A mechanic turns this by gloved hand to clamp a heating coil's copper leg. It drives an M6 x 30 hexagon bolt, head 10 across flats and 4 high, with up to 2.5 N m.

Taking the outer face of the metal terminal as datum, the thread starts there and the bolt's tip meets the leg 9.75 mm inside, or 10.75 with a thinner leg. A housing collar surrounds the entry: its bore is 14.2 mm at the datum, opens slightly outward, and ends 6.5 mm out. Nothing may stand more than 36 mm out from the datum. The terminal can reach 100 C and carries current, so fingers must be kept off the bolt. Yearly need: 20,000.

The bolt brings heat up from a 100 C terminal, so I want a plastic that does not soften: phenolic, pressed round the bolt in the mould. The hexagon head is then its own key for the 2.5 N m, and 5.75 mm of phenolic covers it.

The rim is about 32 mm across, so full torque takes 2.5 / 0.016 = 156 N at the fingers. Twenty rounded ribs give gloves a hold, and they run along the pull so the mould opens freely. A 13 mm hub carries on to 24.5 mm below the face and leaves 15.25 mm of bolt showing. With the tip on a thick leg the hub ends 5.5 mm short of the terminal, and 4.5 mm on a thin one, so it never bottoms before the bolt clamps. It also reaches 1 mm into the collar, with about 0.7 mm clear all round, which hides the bolt.

The model, in OpenSCAD:

```openscad
// Knob. Its face lies on z = 0, and the bolt leaves it downward.

$fn = 96;

DRAFT = 1;
SOCKET_Y = 17.5;
SOCKET_D = 4.5;
WIRE_D = 4;
LEG_Y = SOCKET_Y - (SOCKET_D - WIRE_D) / 2;  // the bolts press the legs against the inner walls of the sockets
KNOB_Y = 59;
KNOB_D = 32;
KNOB_H = 11;
KNOB_HUB_D = 13;
KNOB_L = 24.5;
KNOB_RIBS = 20;
KNOB_RIB_R = 0.9;
BOLT_L = 30;  // ISO 4017 M6
BOLT_Y = LEG_Y + WIRE_D / 2 + BOLT_L;

r = KNOB_D / 2 - 0.4;
small_fn = 24;  // facets of the ribs and the fillets
eps = 0.01;

function unit(v) = v / norm(v);

// Arc of the given radius that rounds corner p between its neighbours a and b
function fillet(a, p, b, radius) =
    let (
        u = unit(a - p),
        v = unit(b - p),
        half = acos(u * v) / 2,
        centre = p + unit(u + v) * radius / sin(half),
        start = p + u * radius / tan(half) - centre,
        end = p + v * radius / tan(half) - centre,
        sweep = 180 - 2 * half,
        steps = ceil(small_fn * sweep / 360)
    )
    [for (i = [0 : steps])
        centre + (start * sin(sweep * (1 - i / steps)) + end * sin(sweep * i / steps)) / sin(sweep)];

module bolt() {
    rotate_extrude()
        polygon([[0, -BOLT_L], [3 - 0.6, -BOLT_L], [3, -BOLT_L + 0.6], [3, eps], [0, eps]]);
    cylinder(r = 5 / cos(30), h = 4, $fn = 6);
}

module bead() {
    top = [KNOB_RIB_R, 0];
    bottom = [KNOB_RIB_R, -KNOB_H];
    rotate_extrude($fn = small_fn)
        polygon(concat([[0, 0]], fillet([0, 0], top, bottom, 0.7), [bottom, [0, -KNOB_H]]));
}

// The outer part of a bead, down to the underside of the rim
module rib() {
    intersection() {
        translate([r - 0.5, 0, -1.2])
            rotate([0, -DRAFT, 0])
                bead();
        translate([r - KNOB_RIB_R, -2 * KNOB_RIB_R, -KNOB_H])
            cube([4 * KNOB_RIB_R, 4 * KNOB_RIB_R, KNOB_H]);
    }
}

module body() {
    rim_top = [r - KNOB_H * tan(DRAFT), 0];
    rim_bottom = [r, -KNOB_H];
    hub_top = [KNOB_HUB_D / 2 + (KNOB_L - KNOB_H) * tan(DRAFT), -KNOB_H];
    hub_bottom = [KNOB_HUB_D / 2, -KNOB_L];
    rotate_extrude()
        polygon(concat(
            [[0, 0]],
            fillet([0, 0], rim_top, rim_bottom, 0.8),
            [rim_bottom],
            fillet(rim_bottom, hub_top, hub_bottom, 1),
            fillet(hub_top, hub_bottom, [0, -KNOB_L], 1),
            [[0, -KNOB_L]]
        ));
}

difference() {
    union() {
        body();
        for (i = [0 : KNOB_RIBS - 1])
            rotate([0, 0, (i + 0.5) * 360 / KNOB_RIBS])
                rib();
    }
    translate([0, 0, BOLT_Y - KNOB_Y])
        bolt();
}
```
